A reel of film is held back by a disc brake that slips all the time the machine runs. The disc sits on the end of the reel's spindle. Datum: the spindle's shoulder, measured outward.

- Spindle: 35 mm, 30 mm long from the shoulder, with a 10 × 8 × 25 mm key, 5 mm deep in the spindle.
- Caliper: made for a disc 200 mm across and 30 mm thick, with faces at 21 and 51 mm. The linings rub from radius 60 to 100 mm.
- Torque: 60 N m at most.
- Heat: 500 W without a break.
- Speed: up to 1200 rpm.
- A fan blows at the outer face.
- A proximity switch looks at the inner face at radius 72 mm and needs several pulses a turn.
- 80 a year.

Steady heat governs this disc. Grey iron rubs well and conducts well, and sand casting suits 80 a year; it is then turned all over.

The outer face has an eye 110 mm across and 21 mm deep, 5 mm inside the linings' track. The fan blows into it, and 24 radial holes of 11 mm lead the air out through the rim. They lie midway between the faces, with 9.5 mm of iron on either side. As the disc turns, they also pump.

A web 9 mm thick joins the rim to the hub, which is 58 mm across. The bore, 35 mm across and 30 mm long, has a keyway and an M8 set screw. At 60 N m the key presses on the iron with 3430 N / (15 × 3 mm) = 76 MPa.

Four 10 mm holes on a 144 mm circle give the switch four pulses a turn.

The part in build123d (millimetres):

```python
"""Brake disc."""

import math
from functools import cache
from build123d import *

LEAD_IN = 0.8  # chamfer at the mouth of a seat
KEYS = {18: (6, 6, 3.5, 2.8), 30: (8, 7, 4, 3.3), 35: (10, 8, 5, 3.3), 40: (12, 8, 5, 3.3)}  # DIN 6885 by shaft: width, height, depth in shaft and hub


def polar(at, radius, angle):
    return at[0] + radius * math.cos(math.radians(angle)), at[1] + radius * math.sin(math.radians(angle))


def ring_of(count, circle, start=45, at=(0, 0)):
    return [polar(at, circle / 2, start + k * 360 / count) for k in range(count)]


def about(size, middle=0):
    return middle - size / 2, middle + size / 2


DRIVE_D = 35
DISC_D = 200
DISC_HUB_D = 58
DISC_X = (1002, 1032)
DISC_HUB_X = (981, 1011)
DISC_GRUB_X = 995
DISC_EYE, DISC_VENTS, DISC_VENT_D = 110, 24, 11  # air goes in at the eye and out through radial holes
PULSE_CIRCLE, PULSE_HOLES, PULSE_HOLE_D = 144, 4, 10  # a sensor counts these holes in the disc
CUT = Mode.SUBTRACT


def face_plane(axis, span):
    return {"x": Plane.YZ.offset(min(span)), "y": Plane.XZ.offset(-max(span)), "z": Plane.XY.offset(min(span))}[axis]


def block(x, y, z, mode=Mode.ADD):
    with Locations((sum(x) / 2, sum(y) / 2, sum(z) / 2)):
        Box(abs(x[1] - x[0]), abs(y[1] - y[0]), abs(z[1] - z[0]), mode=mode)


def rods(axis, places, d, span, mode=Mode.ADD):
    with Locations(*[face_plane(axis, span).location * Pos(*place) for place in places]):
        Cylinder(d / 2, abs(span[1] - span[0]), align=(Align.CENTER, Align.CENTER, Align.MIN), mode=mode)


def holes(axis, places, d, span):
    rods(axis, places, d, span, CUT)


def bore(d, span, axis="z"):
    rods(axis, [(0, 0)], d, span, CUT)


def led_bore(d, mouth, end):
    """A bore along z with a lead-in at its mouth."""
    turned([(0, mouth), (d + 2 * LEAD_IN, mouth), (d, mouth + math.copysign(LEAD_IN, end - mouth)), (d, end), (0, end)], CUT)


def turned(profile, mode=Mode.ADD):
    """A closed profile of (diameter, z), revolved about z."""
    with BuildSketch(Plane.XZ) as section:
        Polygon(*[(d / 2, z) for d, z in profile], align=None)
    revolve(section.sketch, Axis.Z, mode=mode)


def stepped(start, *steps, inside=0, lead=1):
    """A shaft along z from start, by steps (diameter, up to z), with both ends chamfered."""
    profile, z = [], start
    for d, end in steps:
        profile, z = [*profile, (d, z), (d, end)], end
    first, last = steps[0][0], steps[-1][0]
    turned([(inside, start), (first - 2 * lead, start), (first, start + lead), *profile[1:-1], (last, z - lead), (last - 2 * lead, z), (inside, z)])


def keyed_bore(d, span, grub=None, turn=0):
    """A bore with its keyway at the angle turn from -x, and an M8 set screw from -y at the height grub."""
    for mouth in span:
        led_bore(d, mouth, sum(span) / 2)
    with Locations(Rot(0, 0, turn)):
        block((-d / 2 - KEYS[d][3], 0), about(KEYS[d][0]), span, CUT)
    if grub is not None:
        holes("y", [(0, grub)], 8, (-45, 0))


def disc_vents():
    return [Rot(0, 0, k * 360 / DISC_VENTS) * Pos(DISC_D / 2, 0, sum(DISC_X) / 2 - DISC_HUB_X[0]) * Rot(0, -90, 0) for k in range(DISC_VENTS)]


@cache
def make_brake_disc():
    near, far, hub = (x - DISC_HUB_X[0] for x in (*DISC_X, DISC_HUB_X[1]))
    with BuildPart() as disc:
        stepped(0, (DISC_HUB_D, near), (DISC_D, far))
        bore(DISC_EYE, (hub, far))
        keyed_bore(DRIVE_D, (0, hub), DISC_GRUB_X - DISC_HUB_X[0])
        with Locations(*disc_vents()):
            bore(DISC_VENT_D, (0, (DISC_D - DISC_EYE) / 2 + 2))
        holes("z", ring_of(PULSE_HOLES, PULSE_CIRCLE), PULSE_HOLE_D, (0, far))
    return disc.part


result = make_brake_disc()
```
